- Closes the rear of a servo motor, carries its rear bearing and supports the shaft encoder.
- Datum: the housing's rear face, z = 0, z rearward, on the shaft's axis.
- Housing: bore 141 mm, 8 deep; M6 threads at (42, 70), (-70, 42), (-42, -70), (70, -42).
- Bearing 25 x 52 x 15, front face at z = -15. It must slide; a 51 mm wave washer behind it needs 2.5 mm and pushes with 125 N. Radial load 400 N.
- The shaft is 25 mm to z = 1, then 14 mm.
- Encoder plate: rests at z = 12.7, M3 screws at x = ±33.
- Encoder cover: mouth at z = 8, bore 105 mm, 6.3 deep; M4 screws at radius 63.5 on the diagonals.
- Winding leads: keep radii 45 to 59 free ahead of z = -6.
- M12 screws pass at (±63, ±63); keep 11 mm round each free. Outside limit 155 mm square.
- Both joints keep out coolant spray. 6,000 a year.

With bearing nest, posts and two spigots in one piece, this is a die casting in A380. The load is small, so the web is only 4.5 mm thick, with eight 4 mm ribs running out from the nest.

Both sides are turned. The bearing seat is 52.02 mm, so the outer ring can slide, and its floor lies 2.5 mm behind the bearing for the washer. The spigots are 0.04 mm under their bores, and each has a groove 2.65 mm wide for a 2 mm O-ring.

The M4 holes need 8 mm of thread, deeper than the web, so bosses in front of it keep them blind and tight. They stop at z = -5, clear of the leads. Two posts rise to z = 12.7 for the encoder plate. The outline is a 155 mm square with relieved corners for the M12 screws.

The model, in FreeCAD:

```python
"""Rear shield."""

import FreeCAD as App
import Part
from FreeCAD import Vector
from math import acos, asin, cos, degrees, radians, sin, tan

FLANGE = 155
FLANGE_T = 17
RIBS = 8
PORT_NEAR, PORT_FAR = 42, 70
PORTS = [(PORT_NEAR, PORT_FAR), (-PORT_FAR, PORT_NEAR), (-PORT_NEAR, -PORT_FAR), (PORT_FAR, -PORT_NEAR)]
INNER_RIB_W = 4
INNER_RIB_H = 8
SEAT_WALL, BOSS_D, LUG_BOSS_D = 5, 10, 8
STOCK = 0.5
DRAFT = 1.5
CORE_DRAFT = 3
LEAD, SLIP, SWING = 0.5, 0.04, 105  # lead-in chamfer, play of a register, radius that a facing cut starts from
CLEAR = {2: 2.2, 3: 3.4, 4: 4.5, 5: 5.5, 6: 6.6}
TAP_DRILL = {2: 1.6, 3: 2.5, 4: 3.3, 5: 4.2, 6: 5, 8: 6.8}
PITCH = {2: 0.4, 3: 0.5, 4: 0.7, 5: 0.8, 6: 1, 8: 1.25}
DRILL_POINT = 140
HOUSING_L, TOP_BAND, SIDE_BAND, RELIEF_R = 170, 50, 51.5, 76
REGISTER_D = 141
REGISTER_L = 7
CORD_GROOVE_W = 2.65
CORD_GROOVE_H = 1.5
REAR_AT, REAR_T = FLANGE_T + HOUSING_L, 8
REAR_FLOOR, REAR_HOLE = 3.5, 20
COVER_REGISTER_D, COVER_REGISTER_L = 105, 6
LUG_CIRCLE = 63.5
LUG_THREAD = 8
REAR_BEARING = (25, 52, 15)
REAR_BEARING_AT = 172
WAVE_GAP = 2.5
ENCODER_AT = 200
LEAF_T = 0.3
EAR_CIRCLE = 33
EAR_THREAD = 6


def polar(r, angle):
    return r * cos(radians(angle)), r * sin(radians(angle))


def lean(height, angle):
    """How far a drafted wall of that height leans."""
    return height * tan(radians(angle))


def outline(corners):
    """A closed wire through the corners, each a single point or the three points of an arc."""
    edges = []
    for corner, following in zip(corners, corners[1:] + corners[:1]):
        if len(corner) == 3:
            edges.append(Part.Arc(*corner).toShape())
        if corner[-1].distanceToPoint(following[0]) > 1e-6:
            edges.append(Part.LineSegment(corner[-1], following[0]).toShape())
    return Part.Wire(edges)


def section(points):
    """A half section of (radius, z), revolved about z; a third value rounds that corner."""
    places = [Vector(p[0], 0, p[1]) for p in points]
    corners = []
    for i, (p, at) in enumerate(zip(points, places)):
        if len(p) == 2:
            corners.append((at,))
            continue
        before = (places[i - 1] - at).normalize()
        after = (places[(i + 1) % len(places)] - at).normalize()
        half = before.getAngle(after) / 2
        middle = (before + after).normalize()
        reach = p[2] / tan(half)
        corners.append((at + before * reach, at + middle * (p[2] / sin(half) - p[2]), at + after * reach))
    return Part.Face(outline(corners)).revolve(Vector(0, 0, 0), Vector(0, 0, 1), 360)


def drill_depth(size, thread):
    return thread + 3 * PITCH[size]


def tapped_hole(size, thread):
    """The room of a blind metric thread and its drill, from z = 0 down."""
    r, deep = TAP_DRILL[size] / 2, drill_depth(size, thread)
    tip = deep + r / tan(radians(DRILL_POINT / 2))
    return section([(0, 0), (size / 2, 0), (size / 2, -thread), (r, -thread), (r, -deep), (0, -tip)])


def spigot(diameter, root, length):
    """Points of a register from its root to its tip, with the O-ring's groove in the middle."""
    r, way, middle = (diameter - SLIP) / 2, length / abs(length), root + length / 2
    floor, near, far = diameter / 2 - CORD_GROOVE_H, middle - way * CORD_GROOVE_W / 2, middle + way * CORD_GROOVE_W / 2
    return [(r, root), (r, near), (floor, near), (floor, far), (r, far), (r, root + length - way * LEAD), (r - LEAD, root + length)]


LUGS = [polar(LUG_CIRCLE, 45 + 90 * k) for k in range(4)]
EARS = [(EAR_CIRCLE, 0), (-EAR_CIRCLE, 0)]
SPIGOT_BORE = REGISTER_D / 2 - 3.5


def body_outline(z, inset=0):
    """The square of housing and rear shield, its corners relieved for the mounting bolts."""
    r = 1.5
    low = degrees(asin((SIDE_BAND + r) / (RELIEF_R + r)))
    high = degrees(acos((TOP_BAND + r) / (RELIEF_R + r)))
    # arcs of the first quadrant: centre, radius, first and last angle
    arcs = [
        ((FLANGE / 2 - r, SIDE_BAND - r), r - inset, 0, 90),
        (polar(RELIEF_R + r, low), r + inset, 270, 180 + low),
        ((0, 0), RELIEF_R - inset, low, high),
        (polar(RELIEF_R + r, high), r + inset, 180 + high, 180),
        ((TOP_BAND - r, FLANGE / 2 - r), r - inset, 0, 90),
    ]
    corners = []
    for sx, sy in [(1, 1), (-1, 1), (-1, -1), (1, -1)]:
        quadrant = []
        for (cx, cy), radius, first, last in arcs:
            ways = [polar(radius, a) for a in (first, (first + last) / 2, last)]
            quadrant.append([Vector(sx * (cx + x), sy * (cy + y), z) for x, y in ways])
        if sx * sy < 0:
            quadrant = [arc[::-1] for arc in quadrant[::-1]]
        corners += quadrant
    return outline(corners)


REAR_NEST = REAR_BEARING_AT - REAR_AT
REAR_SEAT_FLOOR = REAR_NEST + REAR_BEARING[2] + WAVE_GAP
EAR_TOP = ENCODER_AT - LEAF_T - REAR_AT
REAR_SEAT = [(REAR_BEARING[1] / 2 + LEAD, REAR_NEST), (REAR_BEARING[1] / 2 + 0.01, REAR_NEST + LEAD), (REAR_BEARING[1] / 2 + 0.01, REAR_SEAT_FLOOR), (REAR_HOLE / 2, REAR_SEAT_FLOOR)]
REAR_SPIGOT = [(SWING, 0), *spigot(REGISTER_D, 0, -REGISTER_L)]
COVER_SPIGOT = [(SWING, REAR_T), *spigot(COVER_REGISTER_D, REAR_T, COVER_REGISTER_L)]


def rib_outline(start, end, width, z):
    corners = [(start, -width / 2), (end, -width / 2), (end, width / 2), (start, width / 2)]
    return outline([(Vector(x, y, z),) for x, y in corners])


def rear_shield_casting():
    tip, nest_tip, back, crest = -REGISTER_L - STOCK, REAR_NEST - STOCK, REAR_T + STOCK, REAR_T + COVER_REGISTER_L + STOCK
    seat, nest, rim, ring = REAR_BEARING[1] / 2 - STOCK, REAR_BEARING[1] / 2 + SEAT_WALL, REGISTER_D / 2 + STOCK, COVER_REGISTER_D / 2 + STOCK
    room_lean, ring_lean = lean(REAR_FLOOR - tip, CORE_DRAFT), lean(COVER_REGISTER_L, CORE_DRAFT)
    body = Part.makeLoft([body_outline(-STOCK), body_outline(back, lean(back + STOCK, DRAFT))], True, True)
    body = body.cut(Part.makeCylinder(SPIGOT_BORE + 1, 2 * crest, Vector(0, 0, -crest)))
    parts = [section([
        (seat, nest_tip), (nest, nest_tip), (nest + lean(REAR_FLOOR - nest_tip, CORE_DRAFT), REAR_FLOOR, 2), (SPIGOT_BORE - room_lean, REAR_FLOOR, 2), (SPIGOT_BORE, tip),
        (rim, tip), (rim + lean(REGISTER_L, CORE_DRAFT), -STOCK), (rim, back), (ring + ring_lean, back), (ring, crest), (ring - 5, crest), (ring - 5 - ring_lean, REAR_T, 1),
        (REAR_HOLE / 2 - 1, REAR_T), (REAR_HOLE / 2 - STOCK, REAR_SEAT_FLOOR - STOCK), (seat - lean(REAR_BEARING[2], CORE_DRAFT), REAR_SEAT_FLOOR - STOCK)])]
    # ribs, and bosses for the cover's screws
    rib_h = INNER_RIB_H - 2
    rib_lean = lean(rib_h, CORE_DRAFT)
    rib = Part.makeLoft([
        rib_outline(nest - 1, SPIGOT_BORE + 1, INNER_RIB_W, REAR_FLOOR),
        rib_outline(nest - 1 + rib_lean, SPIGOT_BORE + 1 - rib_lean, INNER_RIB_W - 2 * rib_lean, REAR_FLOOR - rib_h)], True, True)
    for k in range(RIBS):
        parts.append(rib.rotated(Vector(0, 0, 0), Vector(0, 0, 1), 360 / RIBS * k))
    for x, y in LUGS:
        parts.append(Part.makeCone(LUG_BOSS_D / 2, LUG_BOSS_D / 2 + room_lean, REAR_FLOOR + REGISTER_L - 2, Vector(x, y, 2 - REGISTER_L)))
    for x, y in EARS:  # posts for the encoder's spring plate
        parts.append(Part.makeCone(BOSS_D / 2, BOSS_D / 2 - ring_lean, EAR_TOP + STOCK - REAR_T, Vector(x, y, REAR_T)))
    return body.multiFuse(parts).removeSplitter()


crest, inside = REAR_T + COVER_REGISTER_L, EAR_CIRCLE + BOSS_D
shield = rear_shield_casting()
shield = shield.common(section([*REAR_SPIGOT, (inside, -REGISTER_L), (inside, REAR_NEST), *REAR_SEAT, (REAR_HOLE / 2, EAR_TOP), (inside, EAR_TOP), (inside, crest), *COVER_SPIGOT[::-1]]))
holes = [Part.makeCylinder(CLEAR[6] / 2, REAR_T, Vector(x, y, 0)) for x, y in PORTS]
holes += [tapped_hole(4, LUG_THREAD).translated(Vector(x, y, REAR_T)) for x, y in LUGS]
holes += [tapped_hole(3, EAR_THREAD).translated(Vector(x, y, EAR_TOP)) for x, y in EARS]

result = shield.cut(holes).removeSplitter()
Part.show(result)
```
